Each of a transformer's three coils is pressed lengthwise between two stiff rings, which spread the push of separate blocks over the winding's end spacers.

Measured in mm from the limb's axis:

- The limb fills a circle of radius 110. A paper tube round it, radius 111 to 113, stands on the lower ring.
- Eight radial spacers, 20 wide, reach from radius 115 to 209.6.
- Above, four blocks of 50 × 60 press at x = ±70, y = ±130.5, with 5.3 kN each.
- From spacers to yoke there is 22, which also has to hold packing and a 1.5 tape band.
- The next limb is 440 away along x, with a 3 thick barrier midway.
- At the top, busbars and a paper tongue, together 74 wide, leave the coil toward −y. They are already bent outward when the ring is lowered.
- The ring lies beside live windings, in oil up to 100 °C.
- Yearly need: 1,800.

Lying close to live windings, the ring has to insulate as well as carry load, so it is laminated pressboard. A flat outline at 1,800 a year is routed from sheet and needs no tool of its own.

It is 19 mm thick. That leaves 3 mm to the yoke for the packing and the tape band. Under a block it sees 5,300 / (50 × 60) = 1.8 MPa.

The bore's radius is 111 mm, equal to the paper tube's, so the tube's wall stands on the ring and the limb passes with 1 mm to spare. Outside, a radius of 222 mm covers the spacers with 12 mm over. Two such circles would overlap at a 440 mm pitch, so flats 437 mm apart leave room for the 3 mm barrier.

A slot 76 mm wide runs from the bore out through the rim. A closed window could not be lowered over bars that are already bent. The lower ring does not need the slot, but with it one part serves both ends.

The model, in build123d:

```python
"""End ring."""

from build123d import *

LIMB_PITCH = 440
BOARD = 3  # pressboard between core and frame, and between the phases
CORE_TUBE_R = (111, 113)
END_RING_R, END_RING_T, END_RING_GAP = 222, 19, 76

with BuildPart() as part:
    with BuildSketch():
        Circle(END_RING_R)
        Rectangle(LIMB_PITCH - BOARD, 3 * END_RING_R, mode=Mode.INTERSECT)
        Circle(CORE_TUBE_R[0], mode=Mode.SUBTRACT)
        Rectangle(END_RING_GAP, 2 * END_RING_R, align=(Align.CENTER, Align.MAX), mode=Mode.SUBTRACT)  # way for the LV bars
    extrude(amount=END_RING_T)

result = part.part
```
